Bowl and spindle support of a hand coffee mill. Heights are from its flat underside, radii from the spindle axis.

- Hold 200 mL of beans and feed them to the burrs.
- Sits on a wooden board with a 58 mm hole. Two M5 screws from below, 38.5 mm in front and behind, reach 9.8 mm in.
- Grips a steel burr ring, 56.05 mm across, by its top 6 mm.
- The inner burr's ribs turn at height 5 and mustn't throw beans out.
- Guides an 11.94 mm steel journal within about 0.1 mm of the ring's centre at the burrs. A spring and washer, 18 mm across, need the space from 5 to 16. The crank's washer runs at 47.
- The crank's arm passes above 48.
- Jam: 100 N sideways, 118 mm up, or down, 100 mm out.
- Traditional look with plant ornament; low cost.
- 20,000 a year.

Ring and journal must share a centre, so one grey iron casting is bowl, foot, ring seat and bearing. The 56 mm pocket and the 12 mm bore are machined in one holding. The pocket grips the ring by 0.05 mm.

The bearing runs from 16 to 47 mm, on two legs over the throat. Its 31 mm length keeps the journal's 0.06 mm of play small at the burrs. In a jam the legs see about 38 MPa. Iron also serves as the bearing metal, which saves a bush.

The bowl is 125 mm across with a 3.7 mm wall and holds about 240 mL. Its floor falls 28 degrees to a throat whose edge stands at 9.5 mm, 4.5 mm above the ribs. Two bulges on the foot give metal round the M5 holes, and two recesses under it even out the wall.

It is sand cast, so leaves and vine stand only 1 mm proud and have no undercut. Blackening and oil finish it.

The model, in FreeCAD:

```python
"""Hopper."""

import FreeCAD as App
import Part
from FreeCAD import Vector
from math import atan2, cos, radians, sin, tan

RIM_R, RIM_H, RIM_ROUND, HOPPER_H = 62.5, 4.5, 1.8, 46.5
FOOT_R, FOOT_H, FOOT_DRAFT = 42.6, 8.5, 3
BOWL_R, BOWL_Z = 61, 53  # a sphere, and the height of its centre
BOWL_WALL = 3.7  # grey iron needs 3.5 or more
FLOOR_Z, FLOOR_ROUND = 25, 20  # the floor falls 28 degrees to the throat
BULGE_R, BULGE_H, BULGE_AT = 18, 13, 27.3
FLUTES, FLUTE_R, FLUTE_DEPTH = 72, 1.5, 0.7
RELIEF = 1
LEAVES, LEAF_W, LEAF_TIP, LEAF_NOTCH = 26, 13.4, 29.5, 2.5
REED_STEP, REED_W, REED_H = 2.2, 1.6, 0.5  # three fine ribs between two leaves
VINES, VINE_R, VINE_WAVE, VINE_W = 8, 51.2, 1.9, 1  # one sprig repeated all round
SPRIG_OFF, SPRIG_W, SPRIG_TURN, PAIR_L, BLADE_L = 1.4, 1.1, 78, 3.4, 5  # a pair of leaves in each trough, a long one under each crest
BERRY_R, BERRY_OFF = 0.9, 3
CURL_AT, CURL_R, CURL_L, CURL_W, ROSE_L, ROSE_W = 33, 54.2, 6, 3, 2.4, 1  # a tendril curled round a flower, on two sides
RECESS_R, RECESS_W, RECESS_H, RECESS_ARC, RECESS_ROUND = 35.3, 6.8, 11, 140, 2
POCKET_R, POCKET_H = 28, 6  # takes the burr ring
THROAT_R, THROAT_Z = 21, 9.5  # its edge stands 4.5 above the inner burr's ribs, so that they can't throw beans out
BOSS_R, BOSS_TOP, BOSS_EDGE = 12.2, 47, 0.8
BOSS_Z, NOSE_R = 16, 10  # the bearing's lower end
LEG_W, LEG_R, LEG_TOP, VAULT_Z, VAULT_ROUND = 10, 55, 31, 19, 7
BORE_D, BORE_EDGE = 12, 0.3
BOLT_D = 5
BOLT_THREAD = 12.5
BOLT_HOLE = 15.2
BOLT_AT = 38.5
BOLT_CORE = 4.2
BOLTS = [(0, -BOLT_AT), (0, BOLT_AT)]

ORIGIN, Z_AXIS = Vector(0, 0, 0), Vector(0, 0, 1)


def polar(r, angle):
    return Vector(r * cos(radians(angle)), r * sin(radians(angle)), 0)


def ring(r, count, start=0):
    """Places on a circle about Z, each turned to face outward."""
    angles = [start + k * 360 / count for k in range(count)]
    return [App.Placement(polar(r, angle), App.Rotation(Z_AXIS, angle)) for angle in angles]


def repeated(body, places):
    """Copies of a body at the given places."""
    copies = []
    for place in places:
        copy = body.copy()
        copy.Placement = place.multiply(body.Placement)
        copies.append(copy)
    return copies


def turned(*points):
    """A solid of revolution about Z through (radius, height) points."""
    corners = [Vector(r, 0, z) for r, z in points]
    return Part.Face(Part.makePolygon(corners + corners[:1])).revolve(ORIGIN, Z_AXIS, 360)


def arc(start, end, centre):
    """The shorter arc about a centre."""
    middle = centre + ((start + end) * 0.5 - centre).normalize() * (start - centre).Length
    return Part.Arc(start, middle, end).toShape()


def on_bowl(z, out=0):
    """The point at height z on the bowl's sphere, or on one that is larger by out."""
    return Vector(((BOWL_R + out) ** 2 - (BOWL_Z - z) ** 2) ** 0.5, 0, z)


def bowl_skin(height=RELIEF):
    """The layer on the outside of the bowl from which the relief is cut."""
    centre = Vector(0, 0, BOWL_Z)
    skin = Part.makeSphere(BOWL_R + height, centre).cut(Part.makeSphere(BOWL_R - RELIEF, centre))
    return skin.rotated(ORIGIN, Z_AXIS, 180)


def leaf():
    """A three-pronged leaf that hangs from the rim; its notches run out downward, so that it draws from the sand."""
    top = HOPPER_H - RIM_H
    r = on_bowl(top).x
    outline = [(0, LEAF_TIP), (LEAF_W / 4, top - 7.5), (LEAF_W / 2, top - 3.5), (LEAF_W / 2, top),
               (-LEAF_W / 2, top), (-LEAF_W / 2, top - 3.5), (-LEAF_W / 4, top - 7.5), (0, LEAF_TIP)]
    face = Part.Face(Part.makePolygon([Vector(0, y, z) for y, z in outline]))
    ornament = face.extrude(Vector(RIM_R, 0, 0)).common(bowl_skin())

    slant = atan2(1.9, 1.8)

    def notch(y, z, grow=0):
        tip, back = r - 0.6 - grow / sin(slant), r + 1.2 + grow
        half = (back - tip) * tan(slant)
        return Part.makePolygon([Vector(tip, y, z), Vector(back, y - half, z), Vector(back, y + half, z), Vector(tip, y, z)])

    for y in (-LEAF_NOTCH, LEAF_NOTCH):
        wide = notch(y, LEAF_TIP, (top - LEAF_TIP) * tan(radians(0.8)))
        ornament = ornament.cut(Part.makeLoft([wide, notch(y, top)], True))
    return ornament


def reeds():
    """The fine ribs that hang between two leaves."""
    top = HOPPER_H - RIM_H
    wide = REED_W / 2
    narrow = wide - (top - LEAF_TIP) / tan(radians(88))
    ribs = []
    for y in (-REED_STEP, 0, REED_STEP):
        outline = [(y - narrow, LEAF_TIP), (y + narrow, LEAF_TIP), (y + wide, top), (y - wide, top), (y - narrow, LEAF_TIP)]
        face = Part.Face(Part.makePolygon([Vector(0, a, z) for a, z in outline]))
        ribs.append(face.extrude(Vector(RIM_R, 0, 0)))
    return Part.makeCompound(ribs).common(bowl_skin(REED_H))


def vine():
    """The wavy stem with its leaves and berries, drawn in plan so that it has no undercut."""
    step = 90 / VINES
    up = Vector(0, 0, HOPPER_H)

    def wave(r):
        arcs = []
        for k in range(2 * VINES):
            middle = polar(r - (-1) ** k * VINE_WAVE, 2 * k * step)
            arcs.append(Part.Arc(polar(r, (2 * k - 1) * step), middle, polar(r, (2 * k + 1) * step)).toShape())
        return Part.Face(Part.Wire(arcs)).extrude(up)

    def ellipse(length, width, turn):
        edge = Part.Ellipse(ORIGIN, length, width).toShape()
        return Part.Face(Part.Wire([edge])).extrude(up).rotated(ORIGIN, Z_AXIS, turn)

    stem = wave(VINE_R + VINE_W / 2).cut(wave(VINE_R - VINE_W / 2))
    sprigs = []
    for way in (-1, 1):
        beside = App.Placement(Vector(0, way * (PAIR_L + 0.5), 0), App.Rotation())
        places = [place.multiply(beside) for place in ring(VINE_R + SPRIG_OFF, VINES)]
        sprigs += repeated(ellipse(PAIR_L, SPRIG_W, -way * SPRIG_TURN), places)
    sprigs += repeated(ellipse(BLADE_L, SPRIG_W, SPRIG_TURN), ring(VINE_R - SPRIG_OFF, VINES, 2 * step))
    for way in (-1, 1):
        sprigs += repeated(Part.makeCylinder(BERRY_R, HOPPER_H), ring(VINE_R + way * BERRY_OFF, VINES, way * step))
    curls = ring(CURL_R, 2, CURL_AT)
    sprigs += repeated(ellipse(CURL_L, CURL_W, 90), curls)
    plan = (
        stem.fuse(sprigs)
        .cut(repeated(ellipse(CURL_L - VINE_W, CURL_W - VINE_W, 90), curls))
        .fuse(repeated(ellipse(ROSE_L, ROSE_W, 90), curls))
    )
    return plan.common(bowl_skin())


def vault():
    """The throat, and the room under the arch."""
    lean = tan(radians(FOOT_DRAFT))
    room = turned((0, 0), (THROAT_R + THROAT_Z * lean, 0), (THROAT_R - (VAULT_Z - THROAT_Z) * lean, VAULT_Z), (0, VAULT_Z))
    top = [edge for edge in room.Edges if edge.BoundBox.ZMin > VAULT_Z - 0.01]
    return room.makeFillet(VAULT_ROUND, top).rotated(ORIGIN, Z_AXIS, 90)  # the seam lies between the legs


def hopper_casting(stock=0):
    """Bowl, foot and arch; stock lies on the faces that are machined."""
    lean, under_rim = tan(radians(FOOT_DRAFT)), HOPPER_H - RIM_H
    bowl, inside = Vector(0, 0, BOWL_Z), BOWL_R - BOWL_WALL
    low, high, floor = on_bowl(FOOT_H + 2), on_bowl(under_rim), on_bowl(FLOOR_Z, -BOWL_WALL)
    throat = Vector(THROAT_R - 2, 0, THROAT_Z - 1)

    # Round between the floor and the bowl
    slope = (floor - throat).normalize()
    normal = Vector(-slope.z, 0, slope.x)
    drop = (bowl - floor).dot(normal) - FLOOR_ROUND
    floor_centre = bowl - normal * drop + slope * ((inside - FLOOR_ROUND) ** 2 - drop ** 2) ** 0.5
    floor_start = floor_centre - normal * FLOOR_ROUND
    floor_end = bowl + (floor_centre - bowl).normalize() * inside

    # Rounds on the rim
    rim_low, rim = Vector(RIM_R - 0.3, 0, under_rim), Vector(RIM_R, 0, HOPPER_H)
    side = (rim - rim_low).normalize()
    rim_start = rim - side * (RIM_ROUND * (1 + side.x) / side.z)
    rim_centre = rim_start - Vector(side.z, 0, -side.x) * RIM_ROUND
    rim_end = rim_centre + Vector(0, 0, RIM_ROUND)
    lip_centre = on_bowl(HOPPER_H - RIM_ROUND, RIM_ROUND - BOWL_WALL)
    lip_start = lip_centre + Vector(0, 0, RIM_ROUND)
    lip_end = bowl + (lip_centre - bowl).normalize() * inside

    foot = Part.makePolygon([
        floor_start,
        throat,
        Vector(0, 0, THROAT_Z - 1),
        Vector(0, 0, -stock),
        Vector(FOOT_R - stock * lean, 0, -stock),
        Vector(FOOT_R + FOOT_H * lean, 0, FOOT_H),
        Vector(low.x - 0.1, 0, FOOT_H + 0.3),
        low,
    ])
    outline = Part.Wire(
        foot.Edges
        + [arc(low, high, bowl)]
        + Part.makePolygon([high, rim_low, rim_start]).Edges
        + [
            arc(rim_start, rim_end, rim_centre),
            Part.makeLine(rim_end, lip_start),
            arc(lip_start, lip_end, lip_centre),
            arc(lip_end, floor_end, bowl),
            arc(floor_end, floor_start, floor_centre),
        ]
    )
    hopper = Part.Face(outline).revolve(ORIGIN, Z_AXIS, 360).rotated(ORIGIN, Z_AXIS, 103)  # the seam lies under a bulge

    # Flutes round the foot, and the two bulges for the screws
    flute = turned((0, -2), (FLUTE_R + 0.2, -2), (FLUTE_R - 0.3, FOOT_H - 1), (0, FOOT_H - 1))
    hopper = hopper.cut(repeated(flute, ring(FOOT_R + FLUTE_R - FLUTE_DEPTH, FLUTES, 180 / FLUTES)))
    bulge = (
        turned((0, -stock), (BULGE_R - stock * lean, -stock), (BULGE_R + BULGE_H * lean, BULGE_H), (0, BULGE_H))
        .translated(Vector(0, BULGE_AT, 0))
        .cut(Part.makeCylinder(RECESS_R, 3 * BULGE_H, Vector(0, 0, -1.5 * BULGE_H)))
    )
    hopper = hopper.fuse(repeated(bulge, ring(0, 2))).removeSplitter()

    # Arch: two legs over the throat, and the bearing
    leg_l, leg_w, leg_end = RECESS_R + RECESS_W / 2, LEG_W / 2, LEG_TOP + 1
    narrowing = (leg_end - POCKET_H) * lean
    legs = (
        Part.makeWedge(-leg_l, POCKET_H, -leg_w, narrowing - leg_w, narrowing - leg_l,
                       leg_l, leg_end, leg_w, leg_w - narrowing, leg_l - narrowing)
        .rotated(ORIGIN, Vector(1, 0, 0), 90)
        .common(Part.makeCylinder(LEG_R, 2 * LEG_W, Vector(0, -LEG_W, LEG_TOP - LEG_R), Vector(0, 1, 0)))
    )
    boss = turned((0, BOSS_Z - stock), (NOSE_R - stock / 2, BOSS_Z - stock), (BOSS_R + 0.5, VAULT_Z), (BOSS_R, BOSS_TOP - BOSS_EDGE),
                  (BOSS_R - BOSS_EDGE - stock, BOSS_TOP + stock), (0, BOSS_TOP + stock))
    pocket = turned((0, -stock), (POCKET_R - stock, -stock), (POCKET_R - 1.2 * stock, POCKET_H - stock), (0, POCKET_H - stock))
    hopper = hopper.fuse(legs).cut(vault()).fuse(boss).cut(pocket)

    # Two recesses under the foot even out the wall
    half, draft = RECESS_ARC / 2, radians(FOOT_DRAFT)
    top = RECESS_W / 2 - (RECESS_H + 2) * lean
    reach = RECESS_ROUND / tan(radians(45) + draft / 2)
    base = Vector(RECESS_W / 2, 0, -2)
    flank = Vector(top + reach * sin(draft), 0, RECESS_H - reach * cos(draft))
    crown = Vector(top - reach, 0, RECESS_H)
    wall = [Part.makeLine(base, flank), arc(flank, crown, crown - Vector(0, 0, RECESS_ROUND))]
    far_wall = [edge.mirror(ORIGIN, Vector(1, 0, 0)) for edge in reversed(wall)]
    section = Part.Face(Part.Wire(
        wall
        + [Part.makeLine(crown, Vector(-crown.x, 0, crown.z))]
        + far_wall
        + [Part.makeLine(Vector(-base.x, 0, base.z), base)]
    ))
    groove = section.translated(Vector(RECESS_R, 0, 0)).rotated(ORIGIN, Z_AXIS, -half).revolve(ORIGIN, Z_AXIS, RECESS_ARC)
    middle = Part.makePolygon([crown, Vector(0, 0, RECESS_H), Vector(0, 0, -2), base])
    end = Part.Face(Part.Wire(wall + middle.Edges)).revolve(ORIGIN, Z_AXIS, 180)
    ends = repeated(end, [
        App.Placement(polar(RECESS_R, half), App.Rotation(Z_AXIS, half)),
        App.Placement(polar(RECESS_R, -half), App.Rotation(Z_AXIS, 180 - half)),
    ])
    recess = groove.fuse(ends).removeSplitter()
    hopper = hopper.cut(repeated(recess, ring(0, 2)))

    # Relief
    hopper = hopper.fuse([vine()] + repeated(leaf(), ring(0, LEAVES, 90)))
    return hopper.fuse(repeated(reeds(), ring(0, LEAVES, 90 + 180 / LEAVES)))


bore_r = BORE_D / 2 + BORE_EDGE
hopper = (
    hopper_casting()
    .cut(Part.makeCylinder(BORE_D / 2, HOPPER_H, Vector(0, 0, BOSS_Z)))
    .cut(Part.makeCone(bore_r, 0, bore_r, Vector(0, 0, BOSS_Z)))
    .cut([Part.makeCylinder(BOLT_D / 2, BOLT_THREAD, Vector(x, y, 0)) for x, y in BOLTS])
    .cut([Part.makeCylinder(BOLT_CORE / 2, BOLT_HOLE, Vector(x, y, 0)) for x, y in BOLTS])
)

result = hopper
Part.show(result)
```
